The front wheels of a small toy swing a quarter turn to steer. The turret is the frame that carries them, in a round well under the body.

Datum: the swivel axis, heights from the floor, mm.

- Well: ø32, roof at 18. Bearing hole ø5.6 from there to 23.
- Two stops on the well's wall, in to radius 13.3 and down to 14.8, allow 90°.
- Drive shaft: upright ø2 steel through the middle, with a ø7 pinion from 11 to 14.6 and a small moulding stub on its top.
- Axle: level at 8, ø2 on the right, ø1.5 on the left, fitted from below. Its gear and hub reach 7.35 left of the axis; wheel hubs start 9.1 out on both sides.
- A separate cap closes the underside at 6.9 and needs holding without screws. Two pads on it, fore and aft, rise inside the frame to 8.8. Each has a slot for a clip, with its outer wall 8.85 from the axis, and a ledge at 7.65 for a barb to catch under.
- Loads: about 0.9 N of weight; 34 mN m against the stops.
- 100,000 a year.

Everything here slides or springs: a hub in the body, steel shafts in holes, and clips for the cap. Acetal does all three without bushes.

The frame is a box with 1.4 mm walls, 17.6 mm wide between the wheels and rounded to 12.6 mm radius fore and aft. A 5.4 mm hub rises into the bearing hole, with a 2.1 mm bore for the shaft, and a collar round its root takes the thrust on the well's roof.

The axle seats are slots open below, 2.1 and 1.6 mm wide. The toy's weight pushes the axle up into them, so the cap carries none of it.

Two clips 4 mm wide and 1.2 mm thick hang from the roof. Bending 0.55 mm over 7.3 mm strains them 1.9%, which acetal takes easily. Windows in the roof let the mould form the barbs without slides. Left square, the clips' flat ends would reach 8.9 mm from the axis, 0.05 mm past the outer walls of the cap's slots, and could land on the cap instead of sliding in. A 0.3 mm chamfer on each end's outer corner brings the flat in to 8.6 mm, 0.25 mm inside those walls.

One fin reaches 15.3 mm radius and meets the stops with about 2.4 N. A shallow relief clears the pinion's stub.

The model, in build123d:

```python
"""Turret. The toy faces -y, so its left is +x."""

import math
from build123d import *

DRAFT = 0.75
LEAD = 0.3  # lead-in chamfer of bores, pegs and clips
SHAFT_D = 2
SHAFT_END_D = 1.5
RUNNING_PLAY = 0.1
RUNNING_D = SHAFT_D + RUNNING_PLAY
RELIEF_DEEP = 0.55
RELIEF_D = 4.6
WHEEL_D = 16
AXLE_Z = WHEEL_D / 2
WELL_Z = 18
TURRET_R, TURRET_HALF, TURRET_LOW, TURRET_HIGH, TURRET_WALL = 12.6, 8.8, 6.9, 16.2, 1.4
TURRET_HUB_D = 5.4
BEARING_Z = 22.8
FIN_T = 1.4
FIN_R = 15.3
CLIP_Y = 8.8
CLIP_W = 4
CLIP_T = 1.2
CLIP_BARB = 0.5
CLIP_Z = 7.5
CAP_T = 1.3


def growth(root, tip):
    return abs(tip - root) * math.tan(math.radians(DRAFT))


def post(x, y, root, tip, d):
    """A drafted boss or bore, d across at its tip."""
    return Solid.make_cone(d / 2 + growth(root, tip), d / 2, abs(tip - root), Plane((x, y, root), z_dir=(0, 0, tip - root)))


def pin(x, y, low, high, d):
    return Solid.make_cylinder(d / 2, high - low, Plane((x, y, low)))


def lead_in(x, y, mouth, floor, d):
    """The chamfer at a hole's mouth."""
    return Solid.make_cone(d / 2 + LEAD, d / 2 - LEAD, 2 * LEAD, Plane((x, y, mouth), z_dir=(0, 0, floor - mouth)))


def bore(x, y, mouth, floor, d):
    """A straight hole with a lead-in."""
    return pin(x, y, min(mouth, floor), max(mouth, floor), d).fuse(lead_in(x, y, mouth, floor, d))


def relief(y, face, d=RELIEF_D):
    """A shallow recess in a face that looks down on a gear's gate."""
    return post(0, y, face, face + RELIEF_DEEP, d)


def pointed(upright, tip):
    """A pin or boss, chamfered at its tip."""
    return upright.chamfer(LEAD, None, [edge for edge in upright.edges().filter_by(GeomType.CIRCLE) if abs(edge.arc_center.Z - tip) < 0.01])


def peg(x, y, root, tip, d):
    return pointed(pin(x, y, min(root, tip), max(root, tip), d), tip)


def slab(x0, x1, y0, y1, root, tip, r=0.0):
    """A drafted rib, pad or pocket, with these sizes at its tip."""
    outlines = []
    for z, more in ((root, growth(root, tip)), (tip, 0)):
        face = Face.make_rect(abs(x1 - x0) + 2 * more, abs(y1 - y0) + 2 * more, Plane(((x0 + x1) / 2, (y0 + y1) / 2, z)))
        outlines.append((face.fillet_2d(r + more, face.vertices()) if r else face).outer_wire())
    return Solid.make_loft(outlines, ruled=True)


def block(x0, x1, y0, y1, z0, z1):
    return Solid.make_box(abs(x1 - x0), abs(y1 - y0), abs(z1 - z0), Plane((min(x0, x1), min(y0, y1), min(z0, z1))))


def rod(start, way, length, d):
    return Solid.make_cylinder(d / 2, length, Plane(start, z_dir=way))


def turret_form(wall, low, high):
    return post(0, 0, low, high, 2 * (TURRET_R - wall)) & slab(wall - TURRET_HALF, TURRET_HALF - wall, -20, 20, low, high)


def clip_windows():
    return [slab(-CLIP_W / 2 - 0.2, CLIP_W / 2 + 0.2, s * CLIP_Y, s * (CLIP_Y + 1.2), TURRET_HIGH + 1, CLIP_Z) for s in (1, -1)]


def axle_seat():
    """Open below; the left one takes the axle's thin end."""
    seats = [(s, d + RUNNING_PLAY) for s, d in ((1, SHAFT_END_D), (-1, SHAFT_D))]
    return [rod((s * 5, 0, AXLE_Z), (s, 0, 0), 7, d).fuse(block(s * 5, s * 12, -d / 2, d / 2, 5, AXLE_Z)) for s, d in seats]


under, tip = TURRET_HIGH - TURRET_WALL, TURRET_LOW - CAP_T + 0.1
with BuildPart() as turret:
    add(turret_form(0, TURRET_LOW, TURRET_HIGH))
    add(slab(-FIN_T / 2, FIN_T / 2, TURRET_R - 1, FIN_R, TURRET_LOW, TURRET_HIGH))  # meets the two stops in the well
    add([post(0, 0, TURRET_HIGH, WELL_Z - 0.05, 7.6), peg(0, 0, TURRET_HIGH, BEARING_Z - 0.05, TURRET_HUB_D)])
    add(turret_form(TURRET_WALL, TURRET_LOW - 1, under), mode=Mode.SUBTRACT)
    for s in (1, -1):  # clips for the cap
        add(slab(-CLIP_W / 2, CLIP_W / 2, s * (CLIP_Y - CLIP_T), s * (CLIP_Y + 0.1), under + 0.5, tip))
        barb = [(CLIP_Y, CLIP_Z), (CLIP_Y + CLIP_BARB + 0.1, CLIP_Z), (CLIP_Y + CLIP_BARB + 0.1, CLIP_Z - 0.5), (CLIP_Y, tip)]
        add(Solid.extrude(Face(Wire.make_polygon([(-CLIP_W / 2, s * y, z) for y, z in barb])), (CLIP_W, 0, 0)))
        corner = [(CLIP_Y - LEAD, tip - 0.1), (CLIP_Y + LEAD, tip - 0.1), (CLIP_Y + LEAD, tip - 0.1 + 2 * LEAD)]  # cut off, so that the end slides into the cap's slot
        add(Solid.extrude(Face(Wire.make_polygon([(-CLIP_W / 2 - 0.5, s * y, z) for y, z in corner])), (CLIP_W + 1, 0, 0)), mode=Mode.SUBTRACT)
    add([*clip_windows(), *axle_seat(), relief(0, under), bore(0, 0, under + RELIEF_DEEP, BEARING_Z, RUNNING_D)], mode=Mode.SUBTRACT)

result = turret.part
```
